This worm shaft tilts a rotary table and must hold its load at a friction of 0.1.

It drives a sector of module 3, with a pitch radius of 81.28 mm. The shaft lies 99.28 mm from the tilt axis. Along it, from the point nearest that axis:

- −42 to −26: plain bearing, 20 mm bore
- 86 to 110: fixed thrust block, 20 mm bore, with a 20 × 35 × 10 mm ball thrust bearing on each side
- 120 to 140: driving wheel with a 14 mm square bore

The thrust bearings' end play must be adjustable. The trough is 46 mm wide round the worm, from −28 to 29, and ends at 164.

The sector pulls with 780 Nm / 0.0813 m = 9.6 kN away from the thrust block, and less the other way. The wheel delivers up to 33 Nm. It runs in oil. Yearly need: 120.

Holding the load comes first. The axis distance leaves a pitch diameter of 36 mm, and one start of module 3 on it has a lead angle of 4.8 degrees. That is below the 5.7 degree friction angle, so the worm locks.

I turn the shaft from 31CrMoV9, nitride it for hard flanks and grind the journals to 19.96 mm. The thread is 50 mm long. Beside it the body is 28 mm, just under the 28.5 mm root, so the tool runs out freely.

The body's shoulder at 76 mm meets the first thrust bearing. A self-locking M12 nut draws the wheel against the second, which sets the end play. It isn't tightened hard, so a plain nut could work loose. The worm would then slide about 1 mm, until its end at −25 meets the plain bearing at −26, which isn't meant for thrust, and the table would sag by almost a degree. Under it goes a 24 mm washer, 2.5 mm thick, because the nut alone hardly reaches past the square bore. The 13.92 mm square ends 1 mm inside the wheel, so the nut presses on the wheel and not on the shaft.

The sector's 9.6 kN pull passes through the nut. At the thread's 9.4 mm neck that is 9,600 / 69 = 138 MPa.

The model, in CadQuery:

```python
"""Tilt worm, z from its point nearest the tilt axis. PIVOT_X, INPUT_X and the places in BLOCKS are measured from the table's centre, which lies at z = 115."""

from math import asin, cos, degrees, pi, radians, tan
import cadquery as cq

PLAY = 0.04


class Gearing:
    """A right-hand worm and its wheel: normal module, 20 degrees pressure angle; throat is the depth of the rim's hollow, if it has one."""

    def __init__(self, module, starts, teeth, worm_d, worm_length, width, backlash, throat=0.6):
        self.module = module
        self.starts = starts
        self.teeth = teeth
        self.worm_d = worm_d
        self.worm_length = worm_length
        self.width = width
        self.backlash = backlash
        self.throat = throat

    helix = property(lambda g: degrees(asin(g.starts * g.module / g.worm_d)))
    pitch = property(lambda g: pi * g.module / cos(radians(g.helix)))
    lead = property(lambda g: g.starts * g.pitch)
    worm_tip_d = property(lambda g: g.worm_d + 2 * g.module)
    worm_root_d = property(lambda g: g.worm_d - 2.5 * g.module)


def stepped(z, *steps, edge=0.5):
    """A turned outside as (r, z), from z through steps of (diameter, end); corners that face an end are chamfered."""
    points = []
    for k, (d, end) in enumerate(steps):
        r = d / 2
        points += [(r - edge, z), (r, z + edge)] if all(d > s[0] for s in steps[:k]) else [(r, z)]
        points += [(r, end - edge), (r - edge, end)] if all(d > s[0] for s in steps[k + 1:]) else [(r, end)]
        z = end
    return points


TILT = Gearing(module=3, starts=1, teeth=54, worm_d=36, worm_length=50, width=30, backlash=0.12, throat=1.5)
INPUT = Gearing(module=2, starts=3, teeth=20, worm_d=26, worm_length=32, width=20, backlash=0.2)
PIVOT_X = -115
INPUT_X = 15
TILT_BODY_D, TILT_JOURNAL_D, WHEEL_SQUARE = 28, 20, 14  # the wheel slides on a square, so that its nut takes up the end play
RACE_H = 10
THRUST_BLOCK_W = 24
SEAT_Z = INPUT_X - PIVOT_X - INPUT.width / 2
THRUST_X = PIVOT_X + SEAT_Z - RACE_H - THRUST_BLOCK_W / 2
BLOCKS = [(-149, 16), (THRUST_X, THRUST_BLOCK_W)]  # place and width
TILT_THREAD = (SEAT_Z + INPUT.width + 2, SEAT_Z + INPUT.width + 19)
TILT_WORM = stepped(BLOCKS[0][0] - BLOCKS[0][1] / 2 - PIVOT_X + 0.5, (TILT_JOURNAL_D - PLAY, -TILT.worm_length / 2), (TILT.worm_tip_d, TILT.worm_length / 2),
                    (TILT_BODY_D, SEAT_Z - 2 * RACE_H - THRUST_BLOCK_W), (TILT_JOURNAL_D - PLAY, TILT_THREAD[0] - 3),
                    (9.4, TILT_THREAD[0]), (12, TILT_THREAD[1]))


def turn(outside):
    """Revolves an outside about z."""
    section = [*outside, (0, outside[-1][1]), (0, outside[0][1])]
    return cq.Workplane("XZ").polyline(section).close().revolve(360, (0, 0, 0), (0, 1, 0))


def cut_worm(body, g):
    """Cuts the thread of a gearing's worm, with a groove on +x at z = 0."""
    corners = [(r, g.pitch / 4 + (r - g.worm_d / 2) * tan(radians(20))) for r in (g.worm_root_d / 2, g.worm_tip_d / 2 + 0.5)]
    path = cq.Wire.makeHelix(g.lead, g.lead, g.worm_d / 2)
    groove = (
        cq.Workplane("XZ")
        .polyline([(r, -z) for r, z in corners] + corners[::-1])
        .close()
        .sweep(path, isFrenet=True)
    )
    turns = int(g.worm_length / 2 / g.pitch) + 1
    for k in range(-turns - g.starts, turns + 1):
        body = body.cut(groove.translate((0, 0, k * g.pitch)))
    return body


worm = cut_worm(turn(TILT_WORM), TILT)
around_square = (
    cq.Workplane("XY", origin=(0, 0, SEAT_Z - 1))
    .circle(TILT_JOURNAL_D)
    .rect(WHEEL_SQUARE - 2 * PLAY, WHEEL_SQUARE - 2 * PLAY)
    .extrude(INPUT.width)
)

result = worm.cut(around_square)
```
